Needed: the upright shaft that joins a small drone's driven gear to its rotor hub. All z in mm up the shaft's axis.

- Two bronze bushes, bore 1.54, at z 5.1 to 7.1 and 11.3 to 13.3.
- Plastic gear under the lower bush: bore 1.58, from z -0.4 to 5.1. The rotor's lift must reach the gear, which bears on the bush.
- Plastic hub above: blind bore 1.38 from z 13.5 to 18.3. Its foot must stay 0.2 above the upper bush, whatever the force used to press it on.
- Gear and shaft enter the bushes together from below.
- Housing floor at z -1.9.
- 0.4 N lift, 5.2 N mm torque, 6,500 rpm.
- Dry outdoor air; 800,000 a year.

At 800,000 a year, heading from wire wastes almost nothing, while turning would cut away most of a bar as wide as the head. Type 304 stainless heads well and doesn't rust in the bushes.

The diameters step down upward: 1.6 mm for the gear, 1.5 for the journal, 1.4 for the hub. So the gear slides down past the journal to its seat, and the top passes the bushes without scoring them. Both seats are knurled to grip the plastic. The thinnest, at 1.4 mm, sees 5.2 / (π x 1.4³ / 16) = 9.7 MPa in torsion.

A head 2.6 mm across and 0.6 thick carries the lift into the gear, so that doesn't depend on the press fit. The journal is ground, with 0.04 mm of play. The top end is ground too, 18.7 mm from the face of the head that carries the gear: the hub's bore bottoms on it, which sets the 0.2 mm float.

CAD program (FreeCAD, mm):

```python
"""Rotor shaft."""

import FreeCAD as App
import Part
from FreeCAD import Vector

COLLAR_TOP = 13.2
GEAR_FOOT = -0.4
SHAFT_D, SHAFT_HEAD, SHAFT_TOP = 1.5, (2.6, 0.6), 18.3
GEAR_SEAT, HUB_SEAT = 1.6, 1.4  # the upper knurl passes the bushes, and the gear passes the journal
BUSH_L = 2.0
BUSH_Z = (5.1, COLLAR_TOP - 1.9)
JOURNAL = (BUSH_Z[0] - 0.5, BUSH_Z[1] + BUSH_L - 0.2)


def shaft_profile():
    (head, high), (start, end), tip = SHAFT_HEAD, JOURNAL, HUB_SEAT / 2
    return [(0, GEAR_FOOT - high), (head / 2 - 0.2, GEAR_FOOT - high), (head / 2, GEAR_FOOT - high + 0.2), (head / 2, GEAR_FOOT), (GEAR_SEAT / 2, GEAR_FOOT),
            (GEAR_SEAT / 2, start - 0.2), (SHAFT_D / 2, start), (SHAFT_D / 2, end), (tip, end + 0.2), (tip, SHAFT_TOP - 0.3), (tip - 0.2, SHAFT_TOP), (0, SHAFT_TOP)]


def make_rotor_shaft():
    """Its head takes the lift under the gear; its journal is ground, and so is its end, to length from the head."""
    points = [Vector(x, 0, z) for x, z in shaft_profile()]
    profile = Part.Face(Part.makePolygon(points + points[:1]))
    return profile.revolve(Vector(0, 0, 0), Vector(0, 0, 1), 360)  # both seats are knurled, and drawn plain


result = make_rotor_shaft()
Part.show(result)
```
